Each thigh of a toy robot carries a coloured armour plate on its outer side, and 400,000 are needed a year, since the same plate must fit the left leg and the mirror-image right one. The thigh offers a flat seat that leans inward toward the top: from the leg's seam it stands 15.2 mm out at 97 mm above the floor and 6.8 mm out at 126, and it reaches about 9 mm to the front of the centreline and 12 mm to the rear, or 7 and 9 mm at the top. Two 2.7 mm holes on the centreline, at heights 105 and 117, run level into the thigh, square to the seam and not to the seat. The plate bears no load beyond a child's grip, indoors.

One plate can serve both legs only if its front and rear are alike, so the outline is symmetrical about the centreline: 13.6 mm wide at most and 28 mm high. Turned half round, it fits the other thigh, and one mould design covers all 400,000.

It is moulded in ABS and stands 4.6 mm proud of the seat, with bevelled edges. Solid, that thickness could sink at the face, so it is hollow from behind with a 1.5 mm wall.

Two 2.6 mm pegs fit the 2.7 mm holes and are cemented. They stand 12 mm apart, so the plate cannot turn, and reach 3.8 mm past the seat. Because the holes run level, the pegs do too, although the seat leans by atan(8.4 / 29) = 16°. The mould therefore opens along the pegs, and its parting lies in the slanted seat.

Each peg is a cross of two thin blades. A solid one would be 2.6 mm thick behind a 1.5 mm face that takes about 0.9 mm without a sink mark. The blades are 0.7 mm thick at the tip and 0.85 mm at the face, since they need draft to leave the mould over their 6.9 mm, and have 0.6°. Across its corners the cross measures 2.6 mm at the seat and 2.5 mm at the tip, so it also starts easily in its hole.

CAD program (CadQuery, mm):

```python
"""Thigh plate."""

import math
import cadquery as cq

THIN_WALL = 1.5
RIB_DRAFT = 0.6
PEG_R = 1.3
THIGH_PLATE, THIGH_SEAT, THIGH_PLATE_H = [(3, 97), (6.8, 101), (5.8, 121), (3, 125)], ((97, 15.2), (126, 6.8)), 4.6
THIGH_PEGS = [(0, 105), (0, 117)]
PEG_BLADE = (0.35, PEG_R - 0.1)  # half thickness and half width at the tip; with the draft, the blades' corners reach PEG_R at the seat


def mirrored(side):
    """The whole outline of a symmetric panel, from its +y side."""
    return [*side, *((-a, z) for a, z in reversed(side))]


def slope(angle):
    return math.tan(math.radians(angle))


def corners(outline):
    """Each corner of an outline, with the outward normals of the sides before and after it."""
    points = [cq.Vector(*p) for p in outline]
    sides = zip(points, points[1:] + points[:1])
    normals = [(q - p).normalized().cross(cq.Vector(0, 0, 1)) for p, q in sides]
    return zip(points, normals[-1:] + normals[:-1], normals)


def seat_height(z):
    (z0, h0), (z1, h1) = THIGH_SEAT
    return h0 + (h1 - h0) * (z - z0) / (z1 - z0)


def thigh_plate_body(inset):
    """The plate's sides lean in from its slanted seat, and are drafted along x."""
    wires = []
    for h, back in ((-inset, 0), (THIGH_PLATE_H - 1.6 - inset / 2, 0.5), (THIGH_PLATE_H - inset, 2 - inset / 2)):
        outline = [p - (m + n) * ((back + inset) / (1 + m.dot(n))) for p, m, n in corners(mirrored(THIGH_PLATE))]
        wires.append(cq.Wire.makePolygon([cq.Vector(seat_height(q.y) + h, q.x, q.y) for q in outline], close=True))
    return cq.Workplane(obj=cq.Solid.makeLoft(wires, True))


def blade(z, a, b):
    """A peg's blade with its free end below the seat, thicker toward the wall."""
    length = THIGH_PLATE_H - 0.8 + 3.8
    grow = length * slope(RIB_DRAFT)
    return (
        cq.Workplane("YZ", origin=(seat_height(z) - 3.8, 0, z))
        .rect(2 * a, 2 * b)
        .workplane(offset=length)
        .rect(2 * (a + grow), 2 * (b + grow))
        .loft(ruled=True)
    )


part = thigh_plate_body(0).cut(thigh_plate_body(THIN_WALL))

# Each peg is a cross of two drafted blades, thin enough not to sink the face
for _, z in THIGH_PEGS:
    peg = blade(z, *PEG_BLADE).union(blade(z, *PEG_BLADE[::-1]))
    part = part.union(peg)

result = part
```
